The lower rear end of a warehouse robot needs a cover that also backs a rubber contact strip, on which the robot may push with 490 N. Measure from the lift axis, x aft, and from the ground. The outline is 720 × 525 mm, flat for 216 mm across the end, its corners cut at 30° to the end and blended at R60; a 6 mm floor plate lies 2 mm inside it, with its top at 34.5 mm. Castors sweep 111 mm circles at (285, ±108). Other covers begin above 115 mm and ahead of x 230, but the strip, from 28.5 to 48.5 mm high, runs on to x 172, and its lead leaves 46 mm off centre, on the robot's right, at 40 mm. A screen bezel reaches down to 89 mm, 142 mm wide there and 192 at the top, above a charging mouth of 98 × 36 mm centred at 70. 300 a year.

One strip of 1.5 mm DC01 sheet can wrap the whole end: laser cut flat, then rolled at its four R60 blends. It stands from 28.5 to 114.8 mm high. Below, a 20 mm tongue runs forward along each side to x 172, so the rubber strip has metal behind it to its end.

Bezel and charging mouth share one notch, open at the top, with 0.4 mm of gap.

Three feet, 44 mm wide, fold in onto the floor plate between relief cuts. One is at the middle and one on each cut corner, placed towards the side, because nearer the end a foot would enter the castor's circle. Each has two holes for pressed-in M5 nuts, so the screws come from below and stay out of sight. In a bump the sheet gives 0.5 mm and then rests against the floor plate's edge.

A 6 mm hole passes the strip's lead. Both its rims are countersunk to 7 mm, as sharp ones can chafe the lead; 0.5 mm of the sheet's thickness stays straight between them. The cut edges, other than those of the small holes, are brushed back by 0.2 mm, as hands will hold them.

The model, in CadQuery:

```python
"""Rear skirt."""

import math
import cadquery as cq

GROUND = 28.5
HALF_L, HALF_W = 360, 262.5
CORNER_R, CORNER_ANGLE, END_FLAT = 60, 30, 108
COS, SIN = math.cos(math.radians(CORNER_ANGLE)), math.sin(math.radians(CORNER_ANGLE))
FACET = (HALF_W - CORNER_R - END_FLAT) / COS  # flat length of a cut corner
BLENDS = [(HALF_L - CORNER_R, END_FLAT), (HALF_L - CORNER_R - FACET * SIN, HALF_W - CORNER_R)]
FACET_START = (BLENDS[0][0] + CORNER_R * COS, BLENDS[0][1] + CORNER_R * SIN)
SIDES = (-1, 1)  # left, right
SEAM_X, SEAM_Y, SEAM_Z, SEAM = 230, 96, 115, 0.4
COVER_TOP = 209
SHEET = 1.5
SHEET_BREAK = 0.2
EDGE_H = 20
EDGE_END = 172
EDGE_SLOPE = 18
RIBBON_LEAD, LEAD_HOLE, LEAD_SINK = (46, 40), 6, 7  # where its lead passes the skirt, countersunk on both faces
TAB_L, TAB_W, TAB_HOLE, TAB_PITCH = 22, 44, 13.5, 24  # the skirt's feet
TAB_U = 84  # along the cut corner, clear of the castors
END_PANEL = (71, 89)  # half width and height of the lower edge
PORT_Z = 70
PORT_MOUTH = (98, 36)
FLOOR_T = 6
FLOOR_TOP = GROUND + FLOOR_T
CLINCH_HOLE = 6.4
SKIRT_H = SEAM_Z - SEAM / 2 - GROUND


def mirrored(half):
    """A whole outline from its half on the +x side."""
    return [*half, *[(-x, y) for x, y in reversed(half)]]


def on_facet(u, deep, side=1):
    """The point u along a cut corner and so deep behind its skin."""
    return (FACET_START[0] - u * SIN - deep * COS, side * (FACET_START[1] + u * COS - deep * SIN))


def end_plane(offset=0):
    """X across the end, Y up from the floor, Z outward."""
    return cq.Workplane("YZ", origin=(HALF_L + offset, 0, 0))


def angle(foot, upright, t, width, plane):
    """A sheet bent square: the heel at the origin, legs along X and Y, inside radius t."""
    return (
        cq.Workplane(plane)
        .workplane(offset=-width / 2)
        .moveTo(foot, 0)
        .lineTo(foot, t)
        .lineTo(2 * t, t)
        .tangentArcPoint((t, 2 * t), relative=False)
        .lineTo(t, upright)
        .lineTo(0, upright)
        .lineTo(0, 2 * t)
        .tangentArcPoint((2 * t, 0), relative=False)
        .close()
        .extrude(width)
    )


def plan(grow=0):
    """The body's outline, grown or inset, raised to the skirt's height."""
    (x0, y0), (x1, y1) = BLENDS
    return (
        cq.Workplane("XY", origin=(0, 0, GROUND))
        .polyline(mirrored([(x1, -y1), (x0, -y0), (x0, y0), (x1, y1)]))
        .close()
        .offset2D(CORNER_R + grow)
        .extrude(SKIRT_H)
    )


TAB_HOLES = [
    *[on_facet(TAB_U + k * TAB_PITCH / 2, TAB_HOLE, s) for s in SIDES for k in SIDES],
    *[(HALF_L - TAB_HOLE, k * TAB_PITCH / 2) for k in SIDES],
]


def fold_foot(skirt, heel):
    """A tab of a skirt, folded in onto the floor plate between two bend reliefs."""
    relief = cq.Workplane(heel).center(0, 3 * SHEET - 10).box(10, 20, TAB_W + 2 * SHEET)
    return skirt.cut(relief).union(angle(TAB_L, 4 * SHEET, SHEET, TAB_W, heel))


heels = [
    cq.Plane(origin=(*on_facet(TAB_U, 0, s), FLOOR_TOP), xDir=(-COS, -s * SIN, 0), normal=(-s * SIN, COS, 0))
    for s in SIDES
]
heels.append(cq.Plane(origin=(HALF_L, 0, FLOOR_TOP), xDir=(-1, 0, 0), normal=(0, 1, 0)))

# The grey band round the end. Its tongues carry the contact edge along the sides.
profile = (
    cq.Workplane("XZ")
    .workplane(offset=-300)
    .polyline([
        (EDGE_END, GROUND),
        (400, GROUND),
        (400, SEAM_Z),
        (SEAM_X + SEAM / 2, SEAM_Z),
        (SEAM_X + SEAM / 2, GROUND + EDGE_H),
        (EDGE_END + EDGE_SLOPE, GROUND + EDGE_H),
    ])
    .close()
    .extrude(600)
)
skirt = plan().cut(plan(-SHEET)).intersect(profile)

# The middle panel of the end, between the corner covers, and the port's mouth
panel = (
    end_plane(-5)
    .polyline(mirrored([END_PANEL, (SEAM_Y - SEAM / 2, SEAM_Z), (SEAM_Y - SEAM / 2, COVER_TOP)]))
    .close()
    .offset2D(SEAM, "intersection")
    .extrude(10)
)
port = (
    end_plane(-5)
    .center(0, PORT_Z + PORT_MOUTH[1] / 2 - SEAM)
    .rect(PORT_MOUTH[0] + 2 * SEAM, 2 * PORT_MOUTH[1])
    .extrude(10)
)
skirt = skirt.cut(panel).cut(port)

skirt = skirt.cut(end_plane(-5).center(*RIBBON_LEAD).circle(LEAD_HOLE / 2).extrude(10))
skirt = (
    skirt.edges("%CIRCLE")
    .filter(lambda e: e.IsClosed())  # its rims, the only round ones so far
    .chamfer((LEAD_SINK - LEAD_HOLE) / 2)
)

for heel in heels:
    skirt = fold_foot(skirt, heel)
skirt = skirt.cut(cq.Workplane("XY").pushPoints(TAB_HOLES).circle(CLINCH_HOLE / 2).extrude(SEAM_Z))


def cut_rim(edge):
    """Whether an edge is a sharp one along the sheet: no hole, no corner across the sheet, no bend line."""
    return (
        not edge.IsClosed()
        and edge.Length() > SHEET + 0.001
        and abs(edge.Length() - SKIRT_H) > 0.001  # where the corners blend into the flats
        and all((edge.Center() - heel.origin).Length > 5 for heel in heels)  # the feet's bends
    )


result = skirt.edges().filter(cut_rim).chamfer(SHEET_BREAK)
```
